Design the middle housing of a closed 1 kW servo motor. It holds the wound core, joins two end brackets and sheds, without a fan, about 56 W of copper heat and most of some 60 W of iron and friction loss.

Stations run rearward from its front face to 136 mm; sides are as seen from the rear.
- Core: steel, 103.18 mm across, stations 37 to 97, put in from the rear. It must hold 9.54 N m at 120 °C. A 5 mm dowel at station 82.5 on the left side clocks it, its tip 49.5 from the axis.
- Spigots, 6 long: 100.96 in front, 103.96 behind, with O-rings.
- Four M5 screws at each end, at (30.5, 53) and every 90°, reaching up to 13.1 mm in.
- Beside the frame, from station 0, the machine's M8 heads at (±47.7, ±47.7) need spanner room.
- Left side: a 47 mm square connector block centred at station 98, with two M4 at ±10.5 across; a 14 mm lead hole at 108.5; an M4 earth screw at 88.5, 6 up.

Stay within 120 mm square. Coolant splash outside. 5,000 a year.

Everything outside runs straight from end to end, so the frame is extruded in 6063-T6, sawn, bored and painted. At 5,000 a year the die pays.

Corner channels with walls 36 mm from the middle leave over 4 mm round each M8 head. The tube between them is 111 mm across, which leaves 4 mm of wall over the core. Thirty-two grooves, 3 to 3.6 mm wide, run down to that tube and about double the cooling skin. The left side stays plain under the connector block, so that it can seal there.

The core's bore is 103, a shrink fit of 0.18. The frame outgrows steel by 0.0012 mm a kelvin, so 0.06 is left at 120 °C, or 0.025 with the bore at the top of H7. The front bore of 101 forms a 1 mm shoulder for the core; the rear one of 104 lets it pass.

The M5 holes are blind, threaded 14.5 deep, so no coolant gets in. The dowel's hole is 4.98, tight enough to keep it when hot. The earth screw has a bare pad, cut 0.3 deep.

CAD program (CadQuery, mm):

```python
"""Frame. z = 0 is its front face and z runs to the rear; the _AT values count from the motor's mounting face, FLANGE_T further forward."""

from math import cos, hypot, radians, sin, sqrt, tan
import cadquery as cq

LEAD_IN = 0.5
SPOT_FACE = 0.3  # depth of a seat that is cut flat and left bare
FLANGE_T = 15
FRAME, FRAME_L, CHANNEL, CHANNEL_R, TUBE_D = 119, 136, 36, 1, 111
GROOVE_W, GROOVE_PITCH, LAST_GROOVE_W = 3, 5.1, 3.6
GROOVE_GROUPS = ((-32.3, 6), (7.7, 4))  # first groove and count, across a face
BOLT = (30.5, 53)  # bracket screw, in the wide land of each face
BOLT_THREAD_L = 14.5
BOLT_HOLE_L = 17
FRONT_REGISTER_D, REAR_REGISTER_D, REGISTER_L = 101, 104, 7
LEAD_HOLE_D, LEAD_HOLE_AT = 14, 123.5
STATOR_PIN, STATOR_PIN_AT = (5, 10), 97.5  # a dowel, flush under the connector block
STATOR_PIN_BORE = STATOR_PIN[0] - 0.02  # P7: only its fit keeps the dowel out of the block, also when the frame is hot
EARTH_SCREW, EARTH_PAD_W, EARTH_PAD_L = (-9.5, 6), 9.525, 8  # along and across from the middle of the block
BLOCK = 47
BLOCK_AT = 113
BLOCK_SCREW_Y = 10.5
STATOR_D = 103
CORE_AT = 52
PITCH = {3: 0.5, 4: 0.7, 5: 0.8, 6: 1}


def polar(r, angle):
    return r * cos(radians(angle)), r * sin(radians(angle))


def circle_of(d, count, first=45):
    return [polar(d / 2, first + 360 * k / count) for k in range(count)]


def slope(height, angle):
    return height * tan(radians(angle))


BOLTS = [(BOLT[0], BOLT[1]), (-BOLT[1], BOLT[0]), (-BOLT[0], -BOLT[1]), (BOLT[1], -BOLT[0])]
BLOCK_SCREWS = circle_of(2 * BLOCK_SCREW_Y, 2, 90)


def turned(points):
    """Half a section, from (radius, z) points, revolved about the z axis."""
    return cq.Workplane("XZ").polyline(points).close().revolve(360, (0, 0), (0, 1))


def blind_hole(d, thread_l, hole_l):
    """A blind tapped hole. From z = 0 down: d to its length, then the drill and its point."""
    r = (d - PITCH[d]) / 2
    return turned([(0, 0), (d / 2, 0), (d / 2, -thread_l), (r, -thread_l), (r, -hole_l), (0, -hole_l - slope(r, 31))])


def extrusion():
    """The extruded section. Its pattern turns round the axis; the connector side keeps a plain strip."""
    grooves = [first + GROOVE_PITCH * k for first, count in GROOVE_GROUPS for k in range(count)]
    body = (
        cq.Workplane("XY").rect(FRAME, 2 * CHANNEL).extrude(FRAME_L)
        .union(cq.Workplane("XY").rect(2 * CHANNEL, FRAME).extrude(FRAME_L))
        .union(cq.Workplane("XY").circle(TUBE_D / 2).extrude(FRAME_L))
    )
    body = (
        body.edges("|Z").filter(lambda e: max(abs(e.Center().x), abs(e.Center().y)) > FRAME / 2 - 0.1).fillet(0.5)
        .edges("|Z").filter(lambda e: abs(hypot(e.Center().x, e.Center().y) - TUBE_D / 2) < 0.01).fillet(CHANNEL_R)
    )
    for turn in (0, 90, 180, 270):
        for x in grooves:
            if turn == 90 and abs(x) < BLOCK / 2 + GROOVE_W / 2:
                continue
            width = LAST_GROOVE_W if x == grooves[-1] else GROOVE_W
            x += (width - GROOVE_W) / 2
            root = sqrt(((TUBE_D + width) / 2) ** 2 - x ** 2)
            groove = (
                cq.Workplane("XY").center(x, root + FRAME / 4)
                .slot2D(FRAME / 2 + width, width, 90).extrude(FRAME_L)
            )
            body = body.cut(groove.rotate((0, 0, 0), (0, 0, 1), turn))
    return body


FRAME_BORE = [  # (radius, z) from the front face to the rear face
    (FRONT_REGISTER_D / 2 + LEAD_IN, 0), (FRONT_REGISTER_D / 2, 3 * LEAD_IN), (FRONT_REGISTER_D / 2, CORE_AT - FLANGE_T),
    (STATOR_D / 2, CORE_AT - FLANGE_T), (STATOR_D / 2, FRAME_L - REGISTER_L - 3 * LEAD_IN), (REAR_REGISTER_D / 2, FRAME_L - REGISTER_L),
    (REAR_REGISTER_D / 2, FRAME_L - 3 * LEAD_IN), (REAR_REGISTER_D / 2 + LEAD_IN, FRAME_L)]

frame = extrusion().cut(turned([(0, 0), *FRAME_BORE, (0, FRAME_L)]))

rear_hole = blind_hole(5, BOLT_THREAD_L, BOLT_HOLE_L)
front_hole = rear_hole.rotate((0, 0, 0), (1, 0, 0), 180)
for x, y in BOLTS:
    frame = frame.cut(rear_hole.translate((x, y, FRAME_L))).cut(front_hole.translate((x, y, 0)))

# Under the connector block: its screws, the earth screw on a bare pad, the lead hole and the stator's dowel
side = cq.Plane(origin=(-FRAME / 2, 0, BLOCK_AT - FLANGE_T), xDir=(0, 0, 1), normal=(-1, 0, 0))
along, across = EARTH_SCREW
frame = (
    frame.copyWorkplane(cq.Workplane(side))
    .pushPoints([(along, across - EARTH_PAD_L / 2)])
    .slot2D(EARTH_PAD_L + EARTH_PAD_W, EARTH_PAD_W, 90)
    .cutBlind(-SPOT_FACE)
)
for points, d in (([*BLOCK_SCREWS, EARTH_SCREW], 4), ([(LEAD_HOLE_AT - BLOCK_AT, 0)], LEAD_HOLE_D), ([(STATOR_PIN_AT - BLOCK_AT, 0)], STATOR_PIN_BORE)):
    frame = frame.copyWorkplane(cq.Workplane(side)).pushPoints(points).hole(d, FRAME / 4)

result = frame
```
